Design the divider in the front room of a small shell-and-tube cooler for liquid refrigerant. The liquid enters the room from below, goes out through the lower tubes, returns through the upper ones and leaves at the top. The divider keeps the two streams apart.

- The room is a level steel bore of 203 mm, 125 mm long from the end plate to the tube sheet.
- The divider lies level on the bore's axis. The nearest tube holes begin 6.5 mm above the axis and 7.5 mm below it, and must stay open.
- Both sides are at up to 24 bar. Across the divider there is only the tubes' flow loss: allow 10 kPa.
- Of the 3 l/s that flow through, 0.4 l/s may leak past it.
- Steel neighbours can be welded to. The room is never opened again.
- Yearly need: 120.

Only 10 kPa acts across this divider, so a flat plate does. It is laser-cut from 4 mm S235, which welds to the tube sheet and the bore, and needs neither folding nor machining.

It is 125 mm long, to reach from the tube sheet to the end plate. The end plate goes on last and shuts the torch out, so the edge there stays unwelded. Even held by the tube sheet alone, the plate sees 0.01 × 125² / 2 = 78 N mm per millimetre of width, which is 29 MPa in 4 mm of steel. The thickness also leaves the tube holes free: the plate reaches 2 mm either side of the axis, and the nearest hole begins at 6.5 mm.

The width is 202 mm in a bore of 203 mm, so it slides in with 0.5 mm at each side. Left open, those slits would have 2 × 0.5 × 125 = 125 mm², and at some 2.5 m/s they would pass 0.3 l/s, which leaves too little for the edge at the end plate. So both sides are welded to the bore over their whole length before the end plate goes on. A slit of up to 0.5 mm at the end plate then has 202 × 0.5 = 101 mm² and passes 0.25 l/s, which only misses some cooling.

The model, in CadQuery:

```python
"""Pass plate. Parts the economiser's front room into inlet and outlet."""

import cadquery as cq

VESSEL_WALL = 8
BRACKET_T = 4
ECO_D = 219
ECO_Y = (320, 900)
ECO_BORE = ECO_D - 2 * VESSEL_WALL
ECO_SHEET_Y, ECO_SHEET_PLAY = (445, 844), 1  # the tube sheets lie on the floor of the bore for welding

plate = cq.Workplane("XY").box(
    ECO_BORE - ECO_SHEET_PLAY,
    ECO_SHEET_Y[0] - ECO_Y[0],
    BRACKET_T,
    centered=(True, False, True),
)

result = plate
```
